Compound gear between a toy's motor and its second gear.
- Turns freely on a fixed 2 mm steel pin, at about 2,540 rpm in short runs, greased.
- Axial room: from the case wall (datum, 0) to the cover's stop at 8.7 mm.
- Driven by an acetal pinion: 9 teeth, module 0.5, 20°, shift +0.35, centres 10.80 mm, teeth usable from 2.2 mm up. Reduction here 3.78:1.
- Drives an acetal gear: 36 teeth, same module, shift −0.3, centres 11.55 mm, face from 5.2 to 8.5 mm. Reduction 3.6:1.
- Torque: at most 9 mN m, with the motor stalled.
- Yearly quantity 100,000.

The reductions fix 34 teeth on the wheel and 10 on the pinion, with shifts of −0.35 and +0.3 to suit their mates. Both are one moulding, so no joint has to pass the torque. Nylon is chosen because both mates are acetal, and unlike plastics wear each other less.

The wheel's face runs from 2.2 to 4.7 mm, half a millimetre short of the driven gear, which overlaps it. The pinion fills the rest, up to 8.5 mm. At 9 mN m its teeth carry 9 / 2.5 = 3.6 N over 3.3 mm of shared face.

A 4.2 mm hub reaches down to 0.2 mm from the case wall, so only a small ring can rub there. End play is 0.4 mm in all. The bore is 2.1 mm, a running fit on the pin over the gear's full length, which keeps it from tilting.

The gate lies in a pocket 0.6 mm deep in the hub's end, where its scar touches nothing.

The part in CadQuery (millimetres):

```python
"""First gear."""

import math
import cadquery as cq

DRAFT = 0.6  # degrees
PLAY = 0.2  # between mouldings
LEAD_IN = 0.3
PIN_RUN_D = 2.1
GATE_POCKET_D = 1.8
GATE_SINK = 0.6
HUB_GATE_R = 1.6
MODULE = 0.5
PRESSURE_ANGLE = 20
TOOTH_THINNING = 0.04
DEDENDUM, TIP_LAND = 1.4, 0.14  # tips clear the roots by 0.25, and are shortened where they would be narrower than this
STAGES = [(10, 36, 0.3, -28), (10, 36, 0.3, 35), (9, 34, 0.35, -25)]
GEAR_FACES, GEAR_HUB_D = [(9.1, 11.9), (5.2, 8.5), (2.2, 4.7)], 4.2  # wheels' faces from the case wall
CLUTCH_WEB = 1
CLUTCH_Z = GEAR_FACES[1][0] + CLUTCH_WEB + PLAY


def slope(height, angle=DRAFT):
    return abs(height) * math.tan(math.radians(angle))


def peg(d, z0, z1, draft=DRAFT):
    """A round boss or core pin, d across at z0, that narrows toward z1 (widens, if the draft is negative)."""
    return turned([(0, z0), (d / 2, z0), (d / 2 - slope(z1 - z0, draft), z1), (0, z1)])


def bore(d, z0, z1, draft=0.0):
    """A hole from its mouth at z0, with a lead-in, to z1, where it is d across."""
    way, mouth = math.copysign(1, z1 - z0), d / 2 + slope(z1 - z0, draft)
    return turned([(0, z0), (mouth + LEAD_IN, z0), (mouth, z0 + way * LEAD_IN), (d / 2, z1), (0, z1)])


def gate_pocket(r, z, way=1):
    """The pocket for a pin gate in the face at z, so far from the axis; way: where the piece lies."""
    return peg(GATE_POCKET_D, z, z + way * GATE_SINK, 10).translate((r, 0, 0))


def turned(profile):
    """A solid of revolution about z through the points (r, z)."""
    return cq.Workplane("XZ").polyline(profile).close().revolve(360, (0, 0), (0, 1))


def half_tooth(teeth, shift, r):
    """Half the angle that a tooth fills at the radius r."""
    alpha, involute = math.radians(PRESSURE_ANGLE), lambda angle: math.tan(angle) - angle
    base = MODULE * teeth / 2 * math.cos(alpha)
    return (math.pi / 2 + 2 * shift * math.tan(alpha) - TOOTH_THINNING / MODULE) / teeth + involute(alpha) - involute(math.acos(min(base / r, 1)))


def tip_radius(teeth, shift):
    tip = MODULE * (teeth / 2 + 1 + shift)
    while 2 * tip * half_tooth(teeth, shift, tip) < TIP_LAND:
        tip -= 0.005
    return tip


def gear_outline(teeth, shift, z):
    """Involute teeth, the first on +x, drawn at the height z."""
    root, tip = MODULE * (teeth / 2 - DEDENDUM + shift), tip_radius(teeth, shift)
    half_at = lambda r: half_tooth(teeth, shift, r)
    at = lambda r, angle: (r * math.cos(angle), r * math.sin(angle))
    radii = [root + (tip - root) * k / 6 for k in range(7)]
    pitch = 2 * math.pi / teeth
    outline = cq.Workplane("XY", origin=(0, 0, z)).moveTo(*at(root, -half_at(root)))
    for middle in (k * pitch for k in range(teeth)):
        rising, falling = ([at(r, middle + side * half_at(r)) for r in radii] for side in (-1, 1))
        outline = (
            outline.spline(rising[1:], includeCurrent=True)
            .threePointArc(at(tip, middle), falling[-1])
            .spline(falling[-2::-1], includeCurrent=True)
            .threePointArc(at(root, middle + pitch / 2), at(root, middle + pitch - half_at(root)))
        )
    return outline.close()


def gear_ends(stage):
    """Where the gear with that stage's wheel begins and ends along its shaft."""
    return [GEAR_FACES[0], (PLAY, CLUTCH_Z), (PLAY, GEAR_FACES[1][1])][stage]


def wheel_teeth(stage):
    (face, back), (_, teeth, shift, _) = GEAR_FACES[stage], STAGES[stage]
    return gear_outline(teeth, -shift, face).extrude(back - face)


def pinion_teeth(stage, z0, z1):
    teeth, _, shift, _ = STAGES[stage]
    return gear_outline(teeth, shift, z0).extrude(z1 - z0)


(start, end), (face, back) = gear_ends(2), GEAR_FACES[2]
result = (
    wheel_teeth(2)
    .union(peg(GEAR_HUB_D, face, start))
    .union(pinion_teeth(1, back, end))
    .cut(bore(PIN_RUN_D, start, end))
    .cut(gate_pocket(HUB_GATE_R, start))
)
```
